Every 1.7 seconds a sprung rack in an underwater robot flies home, and this part has to catch it, in fresh or sea water, without letting it run on by more than 3 mm. The rack's flat steel lug, 6 mm wide, must come to rest 11 mm ahead of an upright wall in an acetal block, which is solid for 9 mm behind the middle 6 mm of that wall's height; the lane between them is 6.3 mm deep under a flat cover, and the lug covers it from the rack's underside to 17 mm below. A stroke fired in air brings about 0.5 J, and five parts are needed a year.

Half a joule stopped in about 2 mm means a peak near 2 × 0.5 / 0.002 = 500 N. A soft rubber would let the lug run on too far, so I use EPDM of Shore A 90, which also stands sea water.

The pad is cut from 6 mm sheet, which leaves 0.3 mm in the lane. It is 11 mm long, the distance at which the lug must rest, and 14 high, so the peak pressure is 500 / 84 = 6 MPa and the squeeze about 18% of its length. At 14 mm it is also lower than the lug, which gives the rubber room to bulge up and down.

Glue under water and hammering won't last, so a 4.5 mm neck and a round 6 mm head grow from its back. They drop sideways into a keyhole cut in the wall, and the cover keeps them there. A worn pad lifts out by hand.

The part in CadQuery (millimetres):

```python
"""Stop pad."""

import cadquery as cq

PAD_L = 11
PAD_W = 14
PAD_T = 6
PAD_HEAD_D, PAD_HEAD_AT, PAD_NECK = 6, 4, 4.5  # its head lies in a keyhole behind it

# The origin is the middle of the face that the pad stands on.
pad = (
    cq.Workplane("XY")
    .box(PAD_L, PAD_W, PAD_T, centered=(False, True, False))
    .moveTo(-PAD_HEAD_AT / 2, 0)
    .rect(PAD_HEAD_AT, PAD_NECK)
    .extrude(PAD_T)
    .moveTo(-PAD_HEAD_AT, 0)
    .circle(PAD_HEAD_D / 2)
    .extrude(PAD_T)
)

result = pad
```
